One link passes the wearer's 100 N cable pull to a rocking bar in a printed hand. From the bar's pivot, x runs to the fingers and z to the palm's bones. The bar is 4.5 mm thick and 14 wide, rocks 28° each way, and turns on a 3 mm countersunk rivet, 10 long. The cable ends in a 4.8 mm ball on a 2 mm shank; it is hooked in by hand and must stay in when slack. A PLA rib, its face at z = 5.3, guides the link through a six-sided way centred on z = 8.6: 4.6 high, 10.8 wide at mid-height, 6.9 at both faces. A 5.6 mm notch opens the way toward the link for 22.5 mm from the wrist face, and a 2.8 mm deeper channel runs above it for 57 mm. The wrist face moves from x = −14.5 (open) to 36.5, where a collar with its edge at z = 11.3 must stop the link. Yearly: 100.

Two features decide the material: a stem that slides dry in PLA, and a tongue that springs. PA12, printed from powder, does both in one piece.

The body is a fork 10 mm thick. Its 2.45 mm tines press on the rivet with 100 / (2 × 2.45 × 3) = 6.8 MPa, and its throat slopes away to let the bar rock.

The stem, 10 × 4 mm with gabled sides, fits the way with 0.3 mm of play. It reaches x = 62, so 25 mm is still guided at full pull. A 5 mm neck ties it to the fork and ends at x = 8, where it meets the notch's end when the hand is open. A lug 2.8 mm high at x = 36.5 meets the collar.

The ball drops through a 5.6 mm keyhole and is drawn back into a round seat, with a slot for the shank. Under its path lies a tongue 2 mm thick, whose nub bites 0.4 mm. Over 10 mm that strains it by 3 × 2 × 0.4 / (2 × 10²) = 1.2%.

CAD program (FreeCAD, mm):

```python
"""Driving link, built about the bar's pivot. RIB_Z, TREE_Z and STEM_Z count from the back of the hand; PULLED is the pivot's x from the wrist face with the hand partly closed."""

import math
import FreeCAD as App
import Part
from FreeCAD import Vector

RIB_Z = -21
GABLE = 40
PULLED = -10.5
STROKE, TO_OPEN = 51, 25  # of the cable, from stop to stop, and from PULLED to the open stop. The fingers take 45, and leave 1.5 at the open end and 4.5 past a fist
PLAY, TINE, BAR_T = 0.3, 2.45, 4.5
LINK_T = BAR_T + 2 * (PLAY + TINE)
TREE_Z = RIB_Z - PLAY - LINK_T / 2
PIN_D = 3
PIN_HEAD = 5.2
PIN_CONE = 75
PIN_SEAT = 3.2
DRIVE_OUTLINE = [(10, 4.5), (-10, 4.5), (-23, 7), (-23, 6), (-26, 6)]
DRIVE_THROAT, THROAT_SLOPE, KEYHOLE_X, KEYHOLE_D, BALL_X = -9.5, 40, -16.2, 5.6, -21
STEM_W, STEM_T, STEM_Z, STEM_L, STEM_ROOT = 10, 4, -17.7, 62, -23.5  # the driving link's stem slides in the rib
ROOT_W, ROOT_END, NECK_W, NECK_END = 8, -14.5, 5, 8
LUG_H, LUG_L = 2.8, 5
DETENT_X, DETENT_NUB, DETENT_W, DETENT_T, DETENT_ROOT, DETENT_GAP, DETENT_BITE = -18.4, 2, 4, 2, -8.4, 0.6, 0.4
BALL_D = 4.8
SHANK_D = 2
SHANK_L = 14.5
EDGE = 0.4


def polar(r, angle):
    return r * math.cos(math.radians(angle)), r * math.sin(math.radians(angle))


def polygon(points):
    return Part.Face(Part.makePolygon(points + points[:1]))


def stem_section(play=0, lug=0):
    """The stem, or with play its way. Both sides are gabled, and a lug carries their slopes on toward the palm's bones."""
    slope, half = math.tan(math.radians(GABLE)), STEM_T / 2 + play
    ridge = STEM_W / 2 + play * math.hypot(1, slope)
    side = [(ridge - half * slope, STEM_Z - half), (ridge, STEM_Z), (ridge - (half + lug) * slope, STEM_Z + half + lug)]
    return polygon([Vector(0, y, z) for y, z in side + [(-y, z) for y, z in side[::-1]]])


def pin_seat():
    """A hole through both tines of a fork, countersunk toward the ribs."""
    r, mouth = PIN_SEAT / 2, (PIN_HEAD + PIN_SEAT - PIN_D) / 2
    profile = [(0, -LINK_T / 2), (r, -LINK_T / 2), (r, LINK_T / 2 - (mouth - r) / math.tan(math.radians(PIN_CONE / 2))), (mouth, LINK_T / 2), (mouth, 3 * LINK_T / 2), (0, 3 * LINK_T / 2)]
    return polygon([Vector(x, 0, z) for x, z in profile]).revolve(Vector(0, 0, 0), Vector(0, 0, 1), 360)


level, room = STEM_Z - TREE_Z, BALL_D / 2 + PLAY
outline = DRIVE_OUTLINE + [(x, -y) for x, y in DRIVE_OUTLINE[::-1]]
link = polygon([Vector(x, y, -LINK_T / 2) for x, y in outline]).extrude(Vector(0, 0, LINK_T))
link = link.makeChamfer(EDGE, [e for e in link.Edges if e.BoundBox.ZLength < 0.01])

# The fork's throat falls away to both sides, and leaves the main bar its swing
gap = BAR_T / 2 + PLAY
throat = [(0, 0), polar(10, -90 - THROAT_SLOPE), (30, -10), (30, 10), polar(10, 90 + THROAT_SLOPE)]
link = link.cut(polygon([Vector(DRIVE_THROAT + x, y, -gap) for x, y in throat]).extrude(Vector(0, 0, 2 * gap)))

# The stem with its lug, its root on the link's tail, and the neck along the fork
stem = stem_section().translated(Vector(STEM_ROOT, 0, -TREE_Z)).extrude(Vector(STEM_L - STEM_ROOT, 0, 0))
stem = stem.makeChamfer(EDGE, [e for e in stem.Edges if e.CenterOfMass.x > STEM_L - 0.01])
lug = stem_section(lug=LUG_H).translated(Vector(STROKE - TO_OPEN - PULLED, 0, -TREE_Z)).extrude(Vector(LUG_L, 0, 0))
parts = [stem, lug]
for start, end, width in ((STEM_ROOT, ROOT_END, ROOT_W), (DETENT_ROOT, NECK_END, NECK_W)):
    parts.append(Part.makeBox(end - start, width, level - LINK_T / 2, Vector(start, -width / 2, LINK_T / 2 - EDGE)))
link = link.multiFuse(parts).removeSplitter()

# The main bar's pin goes in through the stem
link = link.cut(pin_seat())

# A keyhole: the ball drops in from -z, the side away from the palm's bones, and the pull draws it back into a seat under the lips of the slot
seat_x = BALL_X + PLAY
back, top = Vector(seat_x - room, 0, 0), Vector(seat_x, room, 0)
shoulder, front = Vector(KEYHOLE_X, room, 0), Vector(KEYHOLE_X, 0, 0)
bend = Vector(seat_x - room * math.sqrt(0.5), room * math.sqrt(0.5), 0)
seat = Part.Wire([
    Part.Arc(back, bend, top).toShape(),
    Part.LineSegment(top, shoulder).toShape(),
    Part.LineSegment(shoulder, front).toShape(),
    Part.LineSegment(front, back).toShape(),
])
link = link.cut(Part.Face(seat).revolve(Vector(0, 0, 0), Vector(1, 0, 0), 360))
link = link.cut(Part.makeCylinder(KEYHOLE_D / 2, LINK_T, Vector(KEYHOLE_X, 0, room - LINK_T)))
r = SHANK_D / 2 + PLAY
left, right = Vector(KEYHOLE_X, -r, 0), Vector(KEYHOLE_X, r, 0)
low_left, low_right = Vector(KEYHOLE_X, -r, -LINK_T), Vector(KEYHOLE_X, r, -LINK_T)
slot = Part.Wire([
    Part.Arc(left, Vector(KEYHOLE_X, 0, r), right).toShape(),
    Part.LineSegment(right, low_right).toShape(),
    Part.LineSegment(low_right, low_left).toShape(),
    Part.LineSegment(low_left, left).toShape(),
])
link = link.cut(Part.Face(slot).extrude(Vector(-SHANK_L, 0, 0)))

# On its way to the seat the ball rides under the lips, and over the nub of a tongue
tip, crest = DETENT_X - DETENT_NUB / 2, BALL_D / 2 - PLAY - DETENT_BITE
link = link.cut(Part.makeBox(
    DETENT_ROOT - tip + DETENT_GAP, DETENT_W + 2 * DETENT_GAP, LINK_T / 2 - room + 2 * DETENT_GAP,
    Vector(tip - DETENT_GAP, -DETENT_W / 2 - DETENT_GAP, room - DETENT_GAP)))
tongue = Part.makeBox(DETENT_ROOT - tip, DETENT_W, DETENT_T, Vector(tip, -DETENT_W / 2, room))
nub = [(tip, room), (DETENT_X - EDGE / 2, crest), (DETENT_X + EDGE / 2, crest), (tip + DETENT_NUB, room)]
nub = polygon([Vector(x, -SHANK_D / 2, z) for x, z in nub]).extrude(Vector(0, SHANK_D, 0))
link = link.multiFuse([tongue, nub]).removeSplitter()

result = link
Part.show(result)
```
